Where each arm of our quadcopter enters the body, a block must hold the arm upright during assembly and lead three motor wires past the clamp screws. One design should serve left and right; 600 a year.

Datum: the arm's root point, x outward along the arm. The arm is 5 mm thick, on edge, and its inner end is at x = -8.1. Two M3 screws stand at y = ±5.8. Plates lie above and below, 12 mm apart, and must clamp the arm: the block may take no more than a fifth of the screws' force, yet must not rattle.

The wires are 1.8 mm thick and run one above the other, 1.9 apart. They arrive from inboard on the +y side, pass outside the screw there and leave along the arm's +y face. They must not chafe.

The block carries little load, so it is a solid PETG print, with its bores upright. The duct's roof bridges from wall to wall, but at the outlet it is held along one side only and juts out up to 4.2 mm. Print a support under it there, which the model still lacks, and break it out through the open side.

It is 11.6 mm high, 0.4 mm less than the gap, so the plates reach the arm first. Three pips, 1.2 mm across, fill the 0.4 mm and crush at about a sixth of the clamp's force. Apart from the pips the block is the same above and below its middle, so turning it over makes the other hand.

A 5.2 mm slot takes the arm. Each screw bore guides at 3.2 mm only in its middle and opens to 5.2 mm for 3 mm at both ends, so the block slides down easily but stands straight.

The wires stack 5.6 mm high, so the duct is 2.2 x 7 mm. It slants past the screw at about 46° to the arm and opens beside it. Its inboard mouth widens to 5.4 x 7.4 mm, with a flared edge to spare the insulation.

At the outlet the wires turn back through those 46° round the end of the duct's outer wall, and a square end could chafe them there. The wall is 1.2 mm thick, so its inner edge is rounded to 1 mm.

CAD program (CadQuery, mm):

```python
"""Root block. The same above and below its middle but for its pips, so that it serves left and right."""

from math import cos, radians, sin, sqrt, tan
import cadquery as cq

ARM_T = 5  # set to the sheet as measured: every slot follows it
TAKE_UP = 0.4
LEAD_IN = 0.4
GAP = 12
ROOT_SCREW = 5.8  # to each side of the arm
TENON_X, TENON_L = -6.6, 3
PRINT_H = GAP - TAKE_UP
PIP_D = 1.2  # pips span the take-up: they keep a print from rattling, and crush at a sixth of the clamp's force
BLOCK_PIPS = [(3.8, -5), (3.8, 5), (-8.8, 0)]
BLOCK_BORE, BLOCK_BORE_DEPTH = 5.2, 3
BLOCK_GUIDE = 3.2  # the middle of each bore pushes onto its screw
BOSS_R, DUCT_BOSS_R = 4.1, 3.8
BLOCK_BACK, BLOCK_NECK, NECK_R = -9.5, 3.8, 1.2
WING_ROOT, WING_TIP, WING_ANGLE, WING_EDGE = 7.8, 13.8, 25, 0.6
DUCT_END, DUCT_SHOULDER, DUCT_LIP, DUCT_HEEL = (9.2, 2.5), (8.4, 7.5), (2.4, 13.7), (-4.4, 8.4)
DUCT_W, DUCT_H, DUCT_OFF, DUCT_RUN = 2.2, 7, 4.9, 4.5
DUCT_EDGE, DUCT_BLEND_R, DUCT_BLEND_IN = 3.2, 4.2, 4
OUTLET_R = 1  # of the 1.2 that the duct's outer wall is thick
MOUTH_W, MOUTH_H, MOUTH_R, MOUTH_DEPTH, MOUTH_OFF = 5.4, 7.4, 1.5, 2.5, 4.7
PRINT_PLAY = 0.2

DUCT_WAY = (cq.Vector(*DUCT_SHOULDER) - cq.Vector(*DUCT_LIP)).normalized()
DUCT_OUT = cq.Vector(-DUCT_WAY.y, DUCT_WAY.x)
DUCT_MID = cq.Vector(0, ROOT_SCREW) + DUCT_OUT * DUCT_OFF


def rounded_rect(width, height, radius):
    return cq.Sketch().rect(width, height).vertices().fillet(radius)


def block_blank():
    lean = radians(WING_ANGLE)
    flank = (BOSS_R * sin(lean), -ROOT_SCREW - BOSS_R * cos(lean))
    tip = (WING_TIP + 1, flank[1] + tan(lean) * (WING_TIP + 1 - flank[0]))
    neck = (-sqrt(BOSS_R**2 - (ROOT_SCREW - BLOCK_NECK) ** 2), -BLOCK_NECK)
    blank = (
        cq.Workplane("XY", origin=(0, 0, -PRINT_H / 2))
        .moveTo(BLOCK_BACK, -BLOCK_NECK)
        .lineTo(*neck)
        .threePointArc((0, -ROOT_SCREW - BOSS_R), flank)
        .lineTo(*tip)
        .lineTo(tip[0], 0)
        .lineTo(DUCT_END[0], 0)
        .lineTo(*DUCT_END)
        .lineTo(*DUCT_SHOULDER)
        .lineTo(*DUCT_LIP)
        .lineTo(*DUCT_HEEL)
        .lineTo(DUCT_HEEL[0], BLOCK_NECK)
        .lineTo(BLOCK_BACK, BLOCK_NECK)
        .close()
        .extrude(PRINT_H)
    )
    corners = [
        (BLOCK_BACK, -BLOCK_NECK, 0.8),
        (*DUCT_SHOULDER, 1),
        (*DUCT_LIP, 0.5),
        (*DUCT_HEEL, 2),
        (DUCT_HEEL[0], BLOCK_NECK, 2.5),
        (BLOCK_BACK, BLOCK_NECK, 0.8),
        (*neck, NECK_R),
    ]
    for x, y, radius in corners:
        blank = blank.edges(cq.selectors.NearestToPointSelector((x, y, 0))).fillet(radius)
    return blank


half = PRINT_H / 2
point = (
    cq.Workplane("XZ")
    .polyline([(WING_ROOT, -half), (WING_TIP, 0), (WING_ROOT, half), (2 * WING_TIP, half), (2 * WING_TIP, -half)])
    .close()
    .extrude(2 * ROOT_SCREW)
)
floor, funnel = half - BLOCK_BORE_DEPTH, (BLOCK_BORE - BLOCK_GUIDE) / 2
steps = [(0, half), (BLOCK_BORE / 2, half), (BLOCK_BORE / 2, floor), (BLOCK_GUIDE / 2, floor - funnel)]
screw_way = (
    cq.Workplane("XZ")
    .polyline(steps + [(r, -z) for r, z in reversed(steps)])
    .close()
    .revolve(360, (0, 0, 0), (0, 1, 0))
)

block = block_blank().cut(point)
block = (
    block.edges("%LINE")
    .filter(lambda e: e.Center().y < -BLOCK_NECK and 1 < abs(e.Center().z) < half - 1)
    .chamfer(WING_EDGE)
)

# Blends over and under the duct, widest at its mouth
slant = (DUCT_WAY + DUCT_OUT * 0.125).normalized() * GAP
blend_plane = cq.Plane(cq.Vector(*DUCT_LIP) - slant, DUCT_OUT, DUCT_WAY)
blends = (
    cq.Sketch()
    .push([(0, half), (0, -half)])
    .regularPolygon(DUCT_EDGE, 4)
    .reset()
    .push([(-DUCT_BLEND_IN, way * (half - DUCT_BLEND_IN)) for way in (1, -1)])
    .circle(DUCT_BLEND_R, mode="s")
    .reset()
)
for blend in blends.faces().vals():
    block = block.cut(cq.Workplane(obj=cq.Solid.extrudeLinear(blend.moved(cq.Location(blend_plane)), slant * 2)))

# The motor leads' mouth, with its flared edge, and their duct
face = (cq.Vector(*DUCT_HEEL) - cq.Vector(*DUCT_LIP)).normalized()
mouth = cq.Plane(
    cq.Vector(*DUCT_LIP) + face * MOUTH_OFF,
    face,
    cq.Vector(face.y, -face.x, 0),
)
opening = rounded_rect(MOUTH_W, MOUTH_H, MOUTH_R)
out = 2 * LEAD_IN
flare = rounded_rect(MOUTH_W + 2 * out, MOUTH_H + 2 * out, MOUTH_R + out)
mouth_floor = cq.Workplane(mouth).workplane(offset=-LEAD_IN)
block = block.cut(mouth_floor.placeSketch(opening).extrude(LEAD_IN - MOUTH_DEPTH))
block = block.cut(mouth_floor.placeSketch(opening, flare.moved(cq.Location(cq.Vector(0, 0, out)))).loft())
block = block.union(cq.Workplane("XY", origin=(0, ROOT_SCREW, -half)).circle(DUCT_BOSS_R).extrude(PRINT_H))
block = block.cut(
    cq.Workplane(cq.Plane(DUCT_MID - DUCT_WAY * GAP, DUCT_OUT, DUCT_WAY))
    .placeSketch(rounded_rect(DUCT_W, DUCT_H, 0.8))
    .extrude(2 * GAP)
)
# outlet beside the arm
block = block.cut(
    cq.Workplane(cq.Plane(DUCT_MID + DUCT_WAY * DUCT_RUN, DUCT_OUT, DUCT_WAY))
    .rect(4 * DUCT_W, DUCT_H)
    .extrude(DUCT_RUN + 1)
)

# The outer wall's end is rounded where the leads turn back along the arm
turn = DUCT_MID + DUCT_OUT * (DUCT_W / 2 + OUTLET_R) + DUCT_WAY * (DUCT_RUN - OUTLET_R)
block = block.cut(
    cq.Workplane(cq.Plane(turn - cq.Vector(0, 0, DUCT_H / 2), DUCT_OUT, cq.Vector(0, 0, 1)))
    .moveTo(0, -OUTLET_R)
    .lineTo(0, -2 * OUTLET_R)
    .lineTo(-2 * OUTLET_R, -2 * OUTLET_R)
    .lineTo(-2 * OUTLET_R, 0)
    .lineTo(-OUTLET_R, 0)
    .threePointArc((-OUTLET_R * cos(radians(45)), -OUTLET_R * sin(radians(45))), (0, -OUTLET_R))
    .close()
    .extrude(DUCT_H)
)

block = block.cut(
    cq.Workplane("XY", origin=(TENON_X - TENON_L / 2 - PRINT_PLAY / 2, 0, 0))
    .box(3 * WING_TIP, ARM_T + PRINT_PLAY, GAP, centered=(False, True, True))
)
for y in (-ROOT_SCREW, ROOT_SCREW):
    block = block.cut(screw_way.translate((0, y, 0)))
block = block.union(
    cq.Workplane("XY", origin=(0, 0, half)).pushPoints(BLOCK_PIPS).circle(PIP_D / 2).extrude(TAKE_UP)
)

result = block
```
